Side rollers keep a gantry's trucks on their rails, and each needs a mount that sets its distance from the rail's head during assembly and then stays put. The roller is a 6205 bearing (25 × 52 × 15 mm, inner ring 33.6 mm across its shoulder) lying flat with its lower face 87 mm above the rail's underside; it hangs from a truck floor whose underside is 120 mm up, on an M12 bolt 49 mm from the rail's centre with a washer under the bearing, 29.5 mm across and 5 mm thick, beside a head 46 mm wide. On the guiding truck the gap is set to 0.04 mm, on the floating truck to about 1 mm on one side and 2 mm on the other, with the same part throughout; a blocked truck can put 8,800 N on one roller, spatter falls around it, and 1,600 are needed a year.

Turning a part whose bolt hole is off centre moves the roller without slots or shims. With 2 mm of throw, a turn of 30° gives 2 × sin 30° = 1 mm and 90° gives the full 2 mm, so one piece sets both trucks. Near the closed position one degree moves the roller 0.035 mm, fine enough for a 0.04 mm gap.

It is turned from C45 hexagon bar, 32 mm across flats. The upper 16 mm stays hexagonal for the spanner and bears on the floor. The off-centre hole is drilled and reamed in a jig.

The bearing's seat is 24.99 mm, an easy fit for a ring that stands still. Above it a 31 mm collar touches only the inner ring. Beside the hole, 3.6 mm of wall is left at the relief under the collar.

The worst load tips the part with 8,800 × 25.5 = 224,000 Nmm. The hexagon reaches at least 14 mm from the bolt, so 224,000 / 14 = 16,000 N of clamping holds it down, within reach of an M12.

Sliding is another matter. An M12 of class 8.8 clamps with about 40,000 N, and at a friction of 0.15 that holds 6,000 N of the 8,800. With a plain bolt in a 12.5 mm hole, a blocked truck could push the part across 0.25 mm of play, and the 0.04 mm gap would be lost. So the hole is 13 mm, reamed to F7, for an M12 fit bolt with a 13 mm shank to k6. That leaves at most 0.017 mm of play either way, and the bolt takes the other 2,800 N into the floor.

Two things are asked of the truck's designer. The bolt becomes a fit bolt of class 8.8, 50 mm long, whose shank ends 4 to 9 mm short of the floor, so that the thread's run-out stays out of the floor's tapped hole. The washer's bore grows to 13.5 mm.

The model, in CadQuery:

```python
"""Roller eccentric. The bearing stands on z = 0; the bolt's hole is off centre, so that turning the hexagon sets the roller to the rail."""

import math
import cadquery as cq

TRUCK_BOTTOM = 120
B6205 = (25, 52, 15, 33.6)
SHAFT_SEAT = B6205[0] - 0.01
ROLLER_Z = 87
ROLLER_THROW = 2
ROLLER_HOLE = 13  # reamed to F7 for the shank of an M12 fit bolt
ROLLER_FLATS = 32

top, shoulder, r, collar = TRUCK_BOTTOM - ROLLER_Z, B6205[2], SHAFT_SEAT / 2, ROLLER_FLATS / 2 - 0.5

hexagon = (
    cq.Workplane("XY", origin=(0, 0, shoulder + 2))
    .polygon(6, 2 * ROLLER_FLATS / math.sqrt(3))
    .extrude(top - shoulder - 2)
)

eccentric = (
    cq.Workplane("XZ")
    .polyline([(0, 0), (r - 0.5, 0), (r, 1), (r, shoulder - 2), (r - 0.4, shoulder - 2), (r - 0.4, shoulder), (collar, shoulder), (collar, shoulder + 2), (0, shoulder + 2)])
    .close()
    .revolve(360, (0, 0, 0), (0, 1, 0))
    .union(hexagon)
    .faces(">Z")
    .workplane(origin=(0, ROLLER_THROW, 0))
    .hole(ROLLER_HOLE)
)

result = eccentric
```
